- Shuts the mouth through which a plate carrier leaves a dark chamber. The carrier pushes it open with up to 10 N; a spring closes it.
- Datum: x from the mouth's left edge, y from the hood's face (forward is negative), z from the deck. The mouth spans x 0 to 152, z 29 to 71.
- Frame pocket: x -5.5 to 157.5, floor y -9, front y -12. Lower edge z 12.5; the top is an arc of radius 690.5, highest at x 162.5, z 107.5.
- Hinge: 3 mm rod at y -5, z 19, in a slot from z 3 to 24.5. The door opens 86°, top forward, until it lies on the frame's border, which covers the slot below z 12.5 from y -12 to -10.8.
- Spring: gives 83 N mm at 86°. Its 0.9 mm hook points along +x from x 147.5 to 155, at y -8.3, z 16.7.
- A reed switch behind x 135 needs a 5 x 2 mm magnet at z 100.
- Outside wiped with ethanol. Make 400 yearly.

The spring has 83 N mm to lift the door from 86° open, so weight decides the material. In aluminium 6061-T6 the door weighs about 41.9 cm³ x 2.7 g/cm³ = 113 g and needs 1.11 N x 38 mm = 42 N mm. Steel would need about 123 N mm and stay open.

Plate and hinge lugs are milled from one block, so no joint or screw shows on the front, which is painted. The plate is 3 mm thick and flush with its frame. It follows the pocket's arch with 0.5 mm at the sides and top, and laps the mouth by 5 mm at each side to keep light out. At the bottom it leaves 2 mm. With 1.5 mm its lower front edge would swing past the frame's border with only 0.11 mm to spare (radii of 8.60 and 8.71 mm), and play on the rod and paint can use that up; 2 mm brings the edge's radius to 8.32 mm and leaves 0.39 mm. It also keeps the open plate's lower rear edge 0.8 mm from the hood instead of 0.3 mm. The lugs' lower rear edges have a 0.5 mm chamfer: square, they would pass the hood with 0.16 mm, and so they pass with 0.45 mm.

Two lugs, 6 mm wide, sit near the ends, where they hold the door square on the rod. Their bores are 3.1 mm. The right lug also has a 1.1 mm hole for the spring's hook.

The magnet's pocket is 2 mm deep from behind, so 1 mm of metal keeps the front whole.

CAD program (CadQuery, mm):

```python
"""Plate door. The brief's datum lies at x -135, y -18, z 124 of this program."""

import math
import cadquery as cq

MAGNET = (5, 2)
STEP_X = 27.5
ARCH_Z = 235
ARCH_R = 690
DOOR_X, DOOR_Z, DOOR_Y, DOOR_T = (-140, 22), 138.5, -30, 3  # the lower edge swings clear of the frame's border
DOOR_AXIS = (-23, 143)
DOOR_LUG = 6
DOOR_MAGNET_Z = 224
COIL_R = 3
COIL_LEGS = (15, 2.7)
COIL_ANGLES = (6, 172)

angle = math.radians(COIL_ANGLES[1])
DOOR_HOOK = (
    COIL_R * math.cos(angle) - COIL_LEGS[1] * math.sin(angle),
    COIL_R * math.sin(angle) + COIL_LEGS[1] * math.cos(angle),
)


def arched(x0, x1, z0, crown):
    """The outline of the plate door: the arch is highest at STEP_X, 5.5 mm past the door's right edge."""
    top = lambda x: (x, crown - ARCH_R + math.sqrt(ARCH_R ** 2 - (x - STEP_X) ** 2))
    return (
        cq.Workplane("XZ", origin=(0, DOOR_Y, 0))
        .moveTo(*top(x0))
        .threePointArc(top((x0 + x1) / 2), top(x1))
        .lineTo(x1, z0)
        .lineTo(x0, z0)
        .close()
    )


y, z = DOOR_AXIS
door = arched(*DOOR_X, DOOR_Z, ARCH_Z - 4).extrude(-DOOR_T).edges("|Y").fillet(3)

for x in (DOOR_X[0] + 1, DOOR_X[1] - 1 - DOOR_LUG):  # hinge lugs
    lug = (
        cq.Workplane("XY")
        .box(DOOR_LUG, y + 3 - (DOOR_Y + DOOR_T), 7, centered=False)
        .edges(">Y and <Z").chamfer(0.5)  # this edge swings past the hood
        .translate((x, DOOR_Y + DOOR_T, z - 3.8))
    )
    door = door.union(lug)

hinge_hole = (
    cq.Workplane("YZ", origin=(DOOR_X[0], y, z))
    .circle(3.1 / 2)
    .extrude(DOOR_X[1] - DOOR_X[0])
)
hook_hole = (
    cq.Workplane("YZ", origin=(DOOR_X[1], y + DOOR_HOOK[0], z + DOOR_HOOK[1]))
    .circle(1.1 / 2)
    .extrude(-(DOOR_LUG + 1))
)
magnet_hole = (
    cq.Workplane("XZ", origin=(0, DOOR_Y + DOOR_T, DOOR_MAGNET_Z))
    .circle((MAGNET[0] + 0.1) / 2)
    .extrude(MAGNET[1])
)

result = door.cut(hinge_hole).cut(hook_hole).cut(magnet_hole)
```
